A servo turns a robot's head by a toothed belt. The belt's pull would bend the servo's output, so the free end of its pulley needs a second support. That support is this part; five a year.

Take the servo's axis and the underside of the plate above as datum, and measure down. The pulley's flange, 42 across, ends at 14. A bearing 688, 16 outside and 5 wide, sits on the pulley's pin from 16 to 21. It is already pressed on, so your part must slide over its outer ring. Spacers 16 long and 10 across stand 33 to each side, under M4 threads.

The belt runs square to the line of those threads, and the servo shifts 1 either way along it for tension. Frame posts begin 59 to each side. Reckon with 220 N of belt pull on this support.

The load lies in the plane of the bearing, so a flat bridge on the two spacers takes it edgewise. I use 5 mm 6061 aluminium, as thick as the bearing is wide, laser-cut to 84 × 28.

At the weakest section, through the bearing's hole, 220 N over a span of 66 gives a moment of 3.6 N m and about 7 MPa. Strength is no concern.

Accuracy is needed only at the seat, so that hole is drilled and reamed to 16.02. The part slides over the ring by hand and puts no press force through the servo. The pull stands still on the outer ring, so a sliding fit with retaining compound will hold.

The two screw holes are slots, 2 between centres along the belt. They let the bridge follow the servo when the belt is tensioned, before both are tightened.

CAD program (CadQuery, mm):

```python
"""Outrigger. It slides over the bearing on the free end of the neck servo's pulley. Its slots follow the servo when the belt is tensioned.
The origin is on the servo's axis, in the bridge's underside, 21 below the plate above; z points up, and y runs along the belt."""

import cadquery as cq


def pair(apart, x=0, y=0):
    return [(x - apart / 2, y), (x + apart / 2, y)]


CLEAR = {3: 3.4, 4: 4.5, 5: 5.5, 6: 6.6}  # ISO 273 medium
BEARING_688 = (8, 10.6, 16, 5)
SLIP = 0.02
FRAME_T = 5
OUTRIGGER_SIZE = (84, 28)
OUTRIGGER_SCREWS = pair(66)
SEAT_688 = BEARING_688[2] + SLIP  # the belt's pull stands still on the outer ring, so this one slides in; the turning inner ring is tight


bridge = (
    cq.Workplane("XY")
    .box(*OUTRIGGER_SIZE, FRAME_T, centered=(True, True, False))
    .edges("|Z")
    .fillet(6)
    .faces(">Z")
    .workplane()
    .pushPoints(OUTRIGGER_SCREWS)
    .slot2D(2 + CLEAR[4], CLEAR[4], 90)
    .cutThruAll()
    .faces(">Z")
    .workplane()
    .hole(SEAT_688)
)

result = bridge
```
